This nut turns the rotation of an M5 x 0.8 screw into the height of a saw's head, which weighs about 36 N. It sits on the head's aluminium top plate, whose upper face is the datum. The plate has a 10.2 mm hole round the screw and M4 threads 13 mm to either side of it. At the lowest setting a brass keeper lies 5.2 mm below the datum, and the nut must land on it there to end the travel. The screw's thread begins only 0.5 mm above the keeper. A hand turning hard at either end of travel can load the thread with about 1,000 N. Above the plate, 15 mm is free at full lift. Quantity: 200 a year.

Three jobs meet here: a thread, a flange to hold it on the plate, and a landing face. I mill them in one piece from tempered 42CrMo4 and nickel-plate it. The loads are small; the hard steel is there for thread wear.

The flange is an oval, 39 x 13 mm and 3 mm thick, with two countersunk M4 holes 26 mm apart. Round each countersink 2.3 mm of metal remains. Below it, a 10 mm boss passes the plate's hole with 0.1 mm of air all round and reaches down exactly 5.2 mm to meet the keeper.

The M5 thread is 6.7 mm long, about eight turns. At 1,000 N its shear stress stays around 25 MPa. The last 1.5 mm of the boss is opened to 5.5 mm, so the nut can land without running onto the unthreaded part of the screw.

The part in build123d (millimetres):

```python
"""Depth nut."""

from collections import namedtuple
from math import radians, tan
from build123d import *

PITCH = {3: 0.5, 4: 0.7, 5: 0.8, 6: 1.0, 8: 1.25}
CLEARANCE = {3: 3.4, 4: 4.5, 5: 5.5, 6: 6.6, 8: 9.0}
TAP_DRILL = {3: 2.5, 4: 3.3, 5: 4.2, 6: 5.0, 8: 6.8}
SUNK_HEAD = 2.24  # ISO 10642, head over thread diameter
SLOTTED_HEAD = 8.4  # ISO 2009 M4
DRILL_POINT = tan(radians(31))
UP, DOWN = (0, 0, 1), (0, 0, -1)
SIDES = (-1, 1)
ON = (Align.CENTER, Align.CENTER, Align.MIN)
UNDER = (Align.CENTER, Align.CENTER, Align.MAX)
TOP_T = 9
TOP_GAP = 0.2
NUT_L, NUT_W, NUT_T, NUT_SCREW_Y = 39, 13, 3, 13
KEEPER_T = 4
NUT_BOSS_D, NUT_BOSS_H = 10, TOP_GAP + TOP_T - KEEPER_T  # lands on the keeper, so the screw never bends it
STEM_D = 5
Bore = namedtuple("Bore", "at along d depth through tap tap_depth pitch countersink ream flat",
                  defaults=(True, 0, 0, 0, 0, False, False))


def clear(at, along, screw, depth, sunk=False):
    """A through hole for a screw, countersunk if wanted."""
    return Bore(at, along, CLEARANCE[screw], depth, countersink=round(SUNK_HEAD * screw, 2) if sunk else 0)


def tapped(at, along, screw, depth, through=False, pitch=None):
    """A thread of that depth; a blind one is drilled two pitches deeper."""
    core = screw - pitch if pitch else TAP_DRILL[screw]
    pitch = pitch or PITCH[screw]
    return Bore(at, along, core, depth if through else depth + 2 * pitch, through, screw, depth, pitch)


def recess(at, along, d, depth):
    """A flat-bottomed counterbore."""
    return Bore(at, along, d, depth, False, flat=True)


def drill(holes):
    """Cuts the holes from the part being built."""
    for hole in holes:
        with Locations(Plane(hole.at, z_dir=hole.along)):
            Cylinder(hole.d / 2, hole.depth, align=ON, mode=Mode.SUBTRACT)
            if hole.tap:
                Cylinder(hole.tap / 2, hole.tap_depth, align=ON, mode=Mode.SUBTRACT)
            if hole.countersink:
                Cone(hole.countersink / 2, hole.d / 2, (hole.countersink - hole.d) / 2, align=ON, mode=Mode.SUBTRACT)
            if not hole.through and not hole.flat:
                with Locations((0, 0, hole.depth)):
                    Cone(hole.d / 2, 0, hole.d / 2 * DRILL_POINT, align=ON, mode=Mode.SUBTRACT)


NUT_HOLES = ([tapped((0, 0, NUT_T), DOWN, STEM_D, NUT_T + NUT_BOSS_H - 1.5, through=True), recess((0, 0, -NUT_BOSS_H), UP, CLEARANCE[STEM_D], 1.5)]
             + [clear((0, side * NUT_SCREW_Y, NUT_T), DOWN, 4, NUT_T)._replace(countersink=SLOTTED_HEAD) for side in SIDES])

with BuildPart() as nut:
    with BuildSketch():
        SlotOverall(NUT_L, NUT_W, rotation=90)
    extrude(amount=NUT_T)
    Cylinder(NUT_BOSS_D / 2, NUT_BOSS_H, align=UNDER)
    drill(NUT_HOLES)

result = nut.part
```
